Water is poured by hand into a tank whose rim stands up through a steel cover, and live electrics lie below; this part closes the gap between them. Measured from the tank's centre, the tank is 145.7 × 275.7 mm with 14 mm corners at the height of the cover's underside, and the cover's opening runs from x -85 to 75 and y -140 to 140, so the gap is 12 mm on the left and about 2 mm elsewhere. The cover is lifted off upwards for service and the tank stays behind; 2,000 are needed a year.

The part has to touch the tank all round, yet let the cover come off, so it should bend and wipe. I cut it from self-adhesive EPDM sheet, 2 mm thick, on a steel-rule die, and stick it under the cover.

The window is 144 × 274 mm with 13 mm corners. That is just under 1 mm smaller than the tank on each side, enough to wipe it without dragging it upwards.

Outside it measures 184 × 304 mm. Its centre lies 5 mm left of the tank's, in line with the opening, so that it laps the cover by 12 mm on all four sides. That is the width of the glued band. On the left the rubber bridges the 12 mm gap unsupported, which 2 mm sheet can do as it carries only splashes.

CAD program (CadQuery, mm):

```python
"""Tank apron. Stuck under the top cover, it wipes the tank and keeps spilt water off the electrics."""

import cadquery as cq

TANK = (146, 276)
TANK_AT = (140, 290)
OPENING_X = (55, 215)
APRON = (184, 304)
APRON_T = 2
APRON_AT = (sum(OPENING_X) / 2, TANK_AT[1])
APRON_WINDOW = (TANK[0] - 2, TANK[1] - 2, 13)

window = (
    cq.Workplane("XY")
    .rect(*APRON_WINDOW[:2])
    .extrude(APRON_T)
    .edges("|Z")
    .fillet(APRON_WINDOW[2])
)

apron = (
    cq.Workplane("XY")
    .center(APRON_AT[0] - TANK_AT[0], 0)
    .rect(*APRON)
    .extrude(APRON_T)
    .edges("|Z")
    .fillet(20)
    .cut(window)
)

result = apron
```
